The body of a powered prosthetic hand is split at y = 0, and this half takes the −y side; x runs from the rear face, z from the finger cylinder's axis toward the hand's back, in mm. It holds a turning journal, 32 across from x 66.8, with a 27.8 groove from 74.6 to 77.7; a 48.5×26.5×17.5 battery, front at x 62.9, centre at z −27.55; and a 39×19×0.8 board from x 2 at z 10.3, with a jack through the rear face at z 12.8 and a 4 mm plunger through the back at x 29.5. A 3.6×8.6×3.7 slide switch has its front at (85, −7, −31.8), with its knob to the front. The journal turns 100° each way, until a lug 50° wide behind it meets a stop, and a 2.5 mm O-ring on it at x 80.8 needs a 32.4 bore. Its servo's yoke, 17.2 across, turns in the rear wall from x 1.8. The battery goes in from the rear, behind a cover that ends at x 20 and latches under the bay at x 37; a 6×18×5 foam cushion at its front end rests against a wall at x 66.5. A 5 mm wrist axle crosses at (67, −27), where 180 N presses a 22 mm washer on the flank at y −18.1. Two 1.2 mm battery leads need an anchor near (36.5, −12). The other half has holes for ST2.2×13 tapping screws, which reach 6 mm into this one, at (25, −15), (48, −15), (62.8, 13), (76, −39), (50, −40.4) and (80, −22.5), the last two with spigots 4.6 across, 1.2 high, straying up to 0.3. Yearly need: 60.

At 60 a year a mould for this hollow shape would never pay, so it is printed in ABS with the hollow up. The flat friction flank then lies on the printer's bed.

The barrel's wall is 1.8 mm. A rib 2.8 mm thick enters the journal's 3.1 mm groove and takes thrust. The wrist's 180 N would dent a hollow flank, so a tube 8.2 mm across surrounds the 5.1 mm axle hole and carries it to the other half, at 180 / 32 mm² = 5.6 MPa.

The bay is 27.1 × 18.1 mm, 0.6 mm more than the battery each way. The board's edge slides into a groove 1.1 mm high.

Two round spigot seats would jam when the spigots stray. Only the front one is round, 4.8 mm; the rear one is a slot of 4.8 × 5.4 mm that points at the front one and only sets the angle. The six screw pilots are drilled 1.7 mm. For the leads there is a groove with two ridges, onto which a screwed bar can press them.

The model, in CadQuery:

```python
"""Near body."""

import cadquery as cq
from math import atan2, cos, degrees, hypot, radians, sin

ROLL_RANGE = 100
PLAY = 0.25  # between printed pieces that move
AXLE_HOLE = 5.1
BARREL_R, REAR_R, REAR_TAPER, SEAM_X = 18, 16.5, 10, 86.3
WALL = 1.8
WRIST_X, WRIST_Z = 67, -27
BOSS_R, BOSS_HALF, BOSS_FULL, BOSS_Y = 20.6, 20, 4.6, 18.1
BELLY = [(10.6, 12, -37.5, -23, 5, 1), (12.2, 13.9, -39.6, -23, 6, 1), (15.2, 15.2, -41, -23, 6, 1.5), (20, 15.5, -41.5, -23, 6, 2),
         (34, 15.5, -42, -22, 6, 3), (50, 15.4, -45.5, -22, 4.4, 5), (65, 15.2, -47.5, -21, 3.2, 6), (77, 15, -45.5, -20, 2.8, 6),
         (84, 14.6, -42, -19, 2.8, 6), (89, 13.6, -36.5, -18, 2.8, 5), (91.5, 11.5, -31.5, -17, 2.8, 4), (93, 8, -24, -16, 2.8, 3)]
LIP_Z = -11.5  # under this the belly laps over the seam
BATTERY_END = 62.9
BAY_TOP = -18.5
BAY_W = 27.1
BAY_H = 18.1
COVER_X = 20
BAY_Z = BAY_TOP - BAY_H / 2
CUSHION, CUSHION_X, CUSHION_Z = (6, 18, 5), 66.5, -34.5  # foam that keeps the cell from rattling, and pops the cover when its latch is pressed
LATCH_Z, LATCH_T, LATCH_W, LATCH_X, BARB, GUIDE_Y, GUIDE_X, GUIDE_PLAY = -39.5, 1.4, 14, 37, 1.4, (7.7, 10.5), 35, 0.15
LATCH_TOP = LATCH_Z + LATCH_T
THUMB_W = 8
BODY_SCREWS = [(25, -15), (48, -15), (62.8, 13), (76, -39), (50, -40.4), (80, -22.5)]  # the last two have spigots
SNAP_LEAD_D = 1.2
ANCHOR_AT = (36.5, -8, -15.1)
ANCHOR_L = 13
ANCHOR_PITCH = 7
ANCHOR_LEAD_Z = -12
ANCHOR_BITE = 0.3
ANCHOR_SCREWS, ANCHOR_PILOT = [(ANCHOR_AT[0] + side * ANCHOR_PITCH / 2, ANCHOR_AT[2]) for side in (-1, 1)], 6.2
SCREW_SEAT = 7
PILOT_D = 1.7
SCREW_BOSS = 7.2
SPIGOT_D, SPIGOT_H, SPIGOT_PLAY, SPIGOT_SLOT = 4.6, 1.2, 0.2, 0.6
JOURNAL_X = (66.8, 89)
GROOVE_R = 13.9
GROOVE_X = (74.6, 77.7)
LUG = 25
LUG_L = 3.3
BOARD, BOARD_X, BOARD_Z = (39, 19, 0.8), 2, 10.3
BOARD_TOP = BOARD_Z + BOARD[2]
JACK = (11.5, 5, 3.4)
BUTTON_X = 29.5
PLUNGER_D = 4
JACK_Z = BOARD_TOP + JACK[2] / 2
SWITCH_AT = (85, -7, -31.8)
SWITCH = (3.6, 8.6, 3.7)
KNOB = 1.5
KNOB_TRAVEL = 2
MOTOR_X = (3, 32, 40)
MOTOR_W = 15
YOKE_BAR = 1.2
YOKE_PLAY = 0.1
YOKE_TAPER, COLLAR_D, COLLAR_X = (1, 1.5), 20, 2.4
YOKE_R = MOTOR_W / 2 + YOKE_PLAY + YOKE_TAPER[0]
PALM_X = 104
AXIAL = cq.Plane((0, 0, 0), (0, 0, -1), (1, 0, 0))


def polar(r, angle, at=(0, 0)):
    return at[0] + r * cos(radians(angle)), at[1] + r * sin(radians(angle))


def even(rows, count):
    """Rows at even steps, on curves that pass through the given ones and never overshoot them."""
    steps = [hypot(b[0] - a[0], max(abs(v - u) for u, v in zip(a[1:4], b[1:4]))) for a, b in zip(rows, rows[1:])]
    rates = [[(v - u) / h for u, v in zip(a, b)] for a, b, h in zip(rows, rows[1:], steps)]
    slopes = [rates[0], *([2 * p * q / (p + q) if p * q > 0 else 0 for p, q in zip(a, b)] for a, b in zip(rates, rates[1:])), rates[-1]]
    out = []
    for i in range(count):
        s, k = i * sum(steps) / (count - 1), 0
        while k < len(steps) - 1 and s > steps[k]:
            s, k = s - steps[k], k + 1
        t, h = s / steps[k], steps[k]
        out.append([(1 + 2 * t) * (1 - t) ** 2 * a + t * (1 - t) ** 2 * h * p + t * t * (3 - 2 * t) * b + t * t * (t - 1) * h * q
                    for a, b, p, q in zip(rows[k], rows[k + 1], slopes[k], slopes[k + 1])])
    return out


def arch(fine, way, count=16):
    """A spline along many points that leaves in one direction and comes back in the opposite one."""
    run = [0]
    for a, b in zip(fine, fine[1:]):
        run.append(run[-1] + (b - a).Length)
    points = [fine[0]]
    for k in range(1, count):
        s = run[-1] * k / count
        i = sum(r <= s for r in run) - 1
        points.append(fine[i] + (fine[i + 1] - fine[i]) * ((s - run[i]) / (run[i + 1] - run[i])))
    points.append(fine[-1])
    step = cq.Vector(way) * (run[-1] / count)
    return cq.Edge.makeSpline(points, tangents=[step, step * -1], parameters=list(range(count + 1)), scale=False)


def belly_section(x, half, low, mid, n, blend, inset=0):
    """A section of the belly, so far under its skin, with the blends into the wrist boss and the barrel."""
    def norm(a, b, power):
        return (abs(a) ** power + abs(b) ** power) ** (1 / power)

    def blended(a, b):
        return min(a, b) - max(blend - abs(a - b), 0) ** 2 / (4 * blend)

    def outside(y, z):
        belly = (norm(y / half, (z - mid) / (mid - low if z < mid else mid), n if z < mid else 4) - 1) * half
        boss = (norm(hypot(x - WRIST_X, z - WRIST_Z) / BOSS_R, y / BOSS_HALF, BOSS_FULL) - 1) * BOSS_R
        barrel = hypot(y, z) - BARREL_R + 0.15 * max(z - shoulder, 0)
        return blended(blended(belly, boss), barrel) > -inset

    fine, shoulder = [], -9 if x > COVER_X else -(BARREL_R ** 2 - half ** 2) ** 0.5
    for k in range(91):
        near, far = 0, 40
        while far - near > 0.001:
            r = (near + far) / 2
            near, far = (near, r) if outside(*polar(r, 2 * k - 90, (0, -12))) else (r, far)
        fine.append(polar(near, 2 * k - 90, (0, -12)))
    return cq.Wire.assembleEdges([arch([cq.Vector(x, way * y, z) for y, z in fine], (0, way, 0), 28) for way in (1, -1)])


def block(x, y, z, radius=0):
    """A box between two x, two y and two z, its edges along x rounded."""
    box = cq.Workplane(origin=(sum(x) / 2, sum(y) / 2, sum(z) / 2)).box(x[1] - x[0], y[1] - y[0], z[1] - z[0])
    return box.edges("|X").fillet(radius) if radius else box


def span(size, middle=0):
    return middle - size / 2, middle + size / 2


def turned(points, plane):
    """A revolved solid: (radius, height) points about the plane's normal."""
    side = cq.Plane(plane.origin, plane.xDir, plane.yDir * -1)
    return cq.Workplane(side).polyline(points).close().revolve(360, (0, 0, 0), (0, 1, 0))


def bore(d, start, end, plane):
    """A plug for a hole along the plane's normal."""
    return cq.Workplane(plane).workplane(offset=start).circle(d / 2).extrude(end - start)


def across(x=0, z=0):
    """The plane whose normal runs along y through x, z."""
    return cq.Plane((x, 0, z), (1, 0, 0), (0, 1, 0))


def along(y, z):
    """The plane whose normal runs along x through y, z."""
    return cq.Plane((0, y, z), AXIAL.xDir, AXIAL.zDir)


def hand_skin():
    belly = cq.Solid.makeLoft([belly_section(*row) for row in even(BELLY, 44)])
    return (
        turned([(0, 0), (REAR_R, 0), (BARREL_R, REAR_TAPER), (BARREL_R, SEAM_X + 1), (0, SEAM_X + 1)], AXIAL)
        .edges(cq.selectors.NearestToPointSelector((REAR_TAPER, 0, 0))).fillet(15)
        .edges("<X").fillet(1.2)
        .union(cq.Workplane(obj=belly))
        .cut(bore(2 * (BARREL_R + PLAY), SEAM_X, PALM_X, AXIAL))
        .cut(block((SEAM_X, PALM_X), span(50), (LIP_Z, 25)))
        .cut(block((30, PALM_X), (-25, -BOSS_Y), (-60, 0)))
    )


def hand_room():
    """The hollow of the body, less its ribs and bosses."""
    bore_r, (sx, sy, sz) = BARREL_R - WALL, SWITCH_AT
    belly = cq.Solid.makeLoft([belly_section(*row, WALL + 0.2) for row in even(BELLY[4:-2], 24)])
    barrel = turned([(0, WALL), (REAR_R - WALL + 0.3, WALL), (bore_r, REAR_TAPER), (bore_r, SEAM_X - 0.3), (bore_r + 0.3, SEAM_X), (0, SEAM_X)], AXIAL)
    thrust_rib = turned([(GROOVE_R + PLAY, GROOVE_X[0] + 0.5), (GROOVE_R + 0.7, GROOVE_X[0]), (17, GROOVE_X[0]), (17, GROOVE_X[1] - 0.3),
                         (GROOVE_R + PLAY, GROOVE_X[1] - 0.3)], AXIAL)
    start, end = ROLL_RANGE + LUG, 360 - ROLL_RANGE - LUG
    stop = (
        cq.Workplane(AXIAL).workplane(offset=JOURNAL_X[0] - 0.4)
        .moveTo(*polar(13, start)).lineTo(*polar(17, start))
        .threePointArc(polar(17, 180), polar(17, end))
        .lineTo(*polar(13, end))
        .threePointArc(polar(13, 180), polar(13, start))
        .close().extrude(-LUG_L)
    )
    room = (
        cq.Workplane(obj=belly)
        .intersect(block((LATCH_X + 6, SEAM_X + 1), (2.6 - BOSS_Y, BAY_W / 2), (-60, -14.5)))
        .union(block((BODY_SCREWS[0][0], BATTERY_END), span(BAY_W - 4.6), (BAY_TOP - 3, -6)))
        .cut(bore(2 * BARREL_R, JOURNAL_X[0] - 1, PALM_X, AXIAL))  # the journal's wall
        .union(barrel)
        .cut(thrust_rib)
        .cut(stop)
        .cut(block((0, BOARD_X + BOARD[0] + 2), (-17, -8.6), (BOARD_Z - 1.4, BARREL_R)))
        .cut(block((WRIST_X, PALM_X), (-17, -12.8), span(3.6, WRIST_Z)))  # rib under the near friction face
        .cut(bore(COLLAR_D, WALL, COLLAR_X, AXIAL))  # collar round the yoke's bar
        .union(block((WALL, BOARD_X + BOARD[0] + 0.1), span(BOARD[1] + 0.5), (BOARD_Z, BOARD_TOP + 0.3)))
        .cut(bore(2 * (WRIST_X - BATTERY_END), -20, 20, across(WRIST_X, WRIST_Z)))  # tube round the axle
        .cut(block((CUSHION_X, CUSHION_X + WALL), span(40), (CUSHION_Z - CUSHION[0] / 2, WRIST_Z)))  # wall behind the cushion
    )
    for x, z in BODY_SCREWS:
        room = room.cut(bore(5.2 if z > BAY_TOP else SCREW_BOSS, -20, 20, across(x, z)))
    for x, z in BODY_SCREWS[:2]:
        room = room.cut(block(span(2.4, x), span(40), (BAY_TOP, z)))  # ribs that guide the battery
    top, corner, bottom, front = BODY_SCREWS[2:]  # webs from these bosses to the wall
    return (
        room
        .cut(block(span(5.4, top[0]), span(40), (top[1], BARREL_R)))
        .cut(block((corner[0] - 1.5, PALM_X), span(40), (-55, corner[1] + 3.9)))
        .cut(block(span(4.4, bottom[0]), span(40), (-55, bottom[1])))
        .cut(block((front[0], PALM_X), span(40), span(2.4, front[1])))
        .cut(block((sx - SWITCH[0] + 0.3, PALM_X), (-20, 0), span(SWITCH[2] + 3.2, sz)))
    )


def hand_body():
    sx, sy, sz = SWITCH_AT
    button = cq.Plane((BUTTON_X, 0, 0))
    axle = turned([(0, -BOSS_Y), (AXLE_HOLE / 2 + 0.4, -BOSS_Y), (AXLE_HOLE / 2, 0.4 - BOSS_Y), (AXLE_HOLE / 2, 20), (0, 20)],
                  across(WRIST_X, WRIST_Z))
    return (
        hand_skin()
        .cut(hand_room())
        .cut(block((0, COVER_X), span(40), (-50, BAY_TOP)))
        .cut(block((COVER_X, BATTERY_END), span(BAY_W), span(BAY_H, BAY_Z), 2))
        .cut(block((13, 17.5), span(9), (BAY_TOP, -13)))  # way for the battery's leads
        .cut(block((COVER_X, GUIDE_X + 0.4), span(2 * (GUIDE_Y[1] + GUIDE_PLAY)), (LATCH_Z - GUIDE_PLAY, LATCH_TOP + GUIDE_PLAY)))
        .cut(block((COVER_X, LATCH_X + 3.5), span(LATCH_W + 0.6), (LATCH_Z - GUIDE_PLAY, BAY_Z)))
        .cut(block((LATCH_X, LATCH_X + 3.5), span(LATCH_W + 0.6), (LATCH_Z - BARB - GUIDE_PLAY, BAY_Z)))
        .cut(block((COVER_X, LATCH_X + 3.5), span(THUMB_W + 0.6), (-50, BAY_Z)))
        .cut(bore(4.4, -1, WALL + 0.1, along(0, JACK_Z)))
        .cut(bore(2 * (YOKE_R + PLAY), MOTOR_X[0] - YOKE_BAR - 2 * PLAY, COLLAR_X, AXIAL))  # the servo's yoke turns in here
        .cut(bore(PLUNGER_D + 0.4, 15, 20, button))
        .cut(turned([(0, BARREL_R - 1.2), (5, BARREL_R + 0.3), (0, BARREL_R + 0.3)], button))
        .cut(block((sx - SWITCH[0], sx), span(SWITCH[1] + 0.3, sy), span(SWITCH[2] + 0.3, sz)))
        .cut(block((sx - SWITCH[0], sx), (sy, 0), span(KNOB + 0.9, sz)))
        .cut(block((sx, PALM_X), span(KNOB + KNOB_TRAVEL + 1, sy), span(KNOB + 0.9, sz)))
        .cut(axle)
    )


(mid, face, _), groove = ANCHOR_AT, span(2 * SNAP_LEAD_D + 0.2, ANCHOR_LEAD_Z)
floor = face - SNAP_LEAD_D - PLAY
(rear, front), depth = BODY_SCREWS[-2:], SPIGOT_H + SPIGOT_PLAY
slant = degrees(atan2(front[1] - rear[1], front[0] - rear[0]))


def slot(width, length):
    """The rear spigot's slot, or the boss around it."""
    return cq.Workplane("XZ").center(*rear).slot2D(SPIGOT_SLOT + width, width, slant).extrude(length)


half = (
    hand_body()
    .cut(block((-5, PALM_X), (0, 30), (-60, 30)))
    .union(block(span(ANCHOR_L, mid), (-BAY_W / 2, face), (BAY_TOP, groove[1] + 1.2)))  # seat of the lead clamp
    .cut(block(span(ANCHOR_L, mid), (floor, face), groove))
)
for x, z in ANCHOR_SCREWS:
    half = half.union(block(span(1.6, x), (floor, face - SNAP_LEAD_D + ANCHOR_BITE), groove))
    half = half.cut(bore(PILOT_D, face, face - ANCHOR_PILOT, across(x, z)))
half = (
    half
    .cut(bore(SPIGOT_D + SPIGOT_PLAY, 0, -depth, across(*front)))
    .union(slot(SCREW_BOSS, SCREW_SEAT))  # a boss that is as much longer as the slot
    .cut(slot(SPIGOT_D + SPIGOT_PLAY, depth))
)
for x, z in BODY_SCREWS:
    half = half.cut(bore(PILOT_D, 0, -7.5, across(x, z)))

result = half
```
